What it does: carries the push of an air cylinder sideways to a long slide bar, and meets the stops at both ends of the stroke.

- Datum: the bar's side face x = 0; the bar's end y = 0; the bar's underside z = 0.
- Bar: 20 thick, 60 wide, with 9 mm cross holes at y = 12 and 48, z = 10.
- Drive block: bears on the yoke at y = 0, with 9 mm holes at x = 162 and 202, z = 10. It is 60 wide, centred on x = 182.
- Stops: 20 mm absorbers at x = 92, z = 10, one from each side, faces 225 apart. The stroke is 165.
- Cylinder force: up to 1,320 N either way along y at x = 182, z = 30.
- Bracket screws below reach z = -14.
- Yearly need: 12.

Stops 225 apart and a 165 stroke leave exactly 60 mm for the yoke's width. The bar is 20 thick, so a 60 x 20 flat of S235, sawn to 222 and drilled, lies flush with it and clears the screws below. It is nickel plated.

The cylinder pulls 182 mm from the bar. That gives 1,320 × 182 = 240 N m at the joint, and 240,000 / (20 × 60² / 6) = 20 MPa in the flat. The force also runs 20 mm above mid-thickness, which adds a twist of 1,320 × 20 = 26 N m, or about 4 MPa of shear. Mild steel carries both easily.

Two M8 threads in the end take screws that pass through the bar. They sit at 12 and 48, symmetrical because the force reverses; the more loaded one sees about 4.7 kN. Two more M8 threads in the side hold the drive block. A pull at z = 30 tips the block about the flat's lower edge, so each of its screws, at z = 10, sees 1,320 × 30 / 10 / 2 = 2 kN. All four are 19 deep at mid-thickness. The plain side faces at x = 92 strike the absorbers.

CAD program (FreeCAD, mm):

```python
"""Yoke."""

import FreeCAD as App
import Part
from FreeCAD import Vector

X = Vector(1, 0, 0)
Y = Vector(0, 1, 0)


def span(half, middle=0):
    return middle - half, middle + half


COARSE = {3: 0.5, 4: 0.7, 5: 0.8, 6: 1, 8: 1.25, 10: 1.5, 12: 1.75, 16: 2, 24: 3}
BAR_X = 38
BAR_W = 60
BAR_T = 20
YOKE_W, YOKE_END, YOKE_SCREWS = 60, 290, (12, 48)
INDEX_X = 250
DRIVE_SCREWS = span(20)


def blind(p, way, d, depth):
    """A hole that ends in the drill's point."""
    hole = Part.makeCylinder(d / 2, depth, p, way)
    point = Part.makeCone(d / 2, 0, 0.3 * d, p + way * depth, way)
    return hole.fuse(point)


def tap_drill(m, pitch):
    d = m - pitch
    return round(d + 0.001, 1) if d < 13 else round(2 * d) / 2


def tapped(shape, points, way, m, depth, pitch=None):
    """A blind thread, drilled three pitches deeper."""
    pitch = pitch or COARSE[m]
    for p in points:
        shape = shape.cut(Part.makeCylinder(m / 2, depth, p, way))
        shape = shape.cut(blind(p, way, tap_drill(m, pitch), depth + 3 * pitch))
    return shape


start = BAR_X + BAR_W / 2
yoke = Part.makeBox(YOKE_END - start, YOKE_W, BAR_T)
yoke = tapped(yoke, [Vector(0, y, BAR_T / 2) for y in YOKE_SCREWS], X, 8, 19)
yoke = tapped(yoke, [Vector(INDEX_X - start + x, 0, BAR_T / 2) for x in DRIVE_SCREWS], Y, 8, 19)

result = yoke.removeSplitter()
Part.show(result)
```
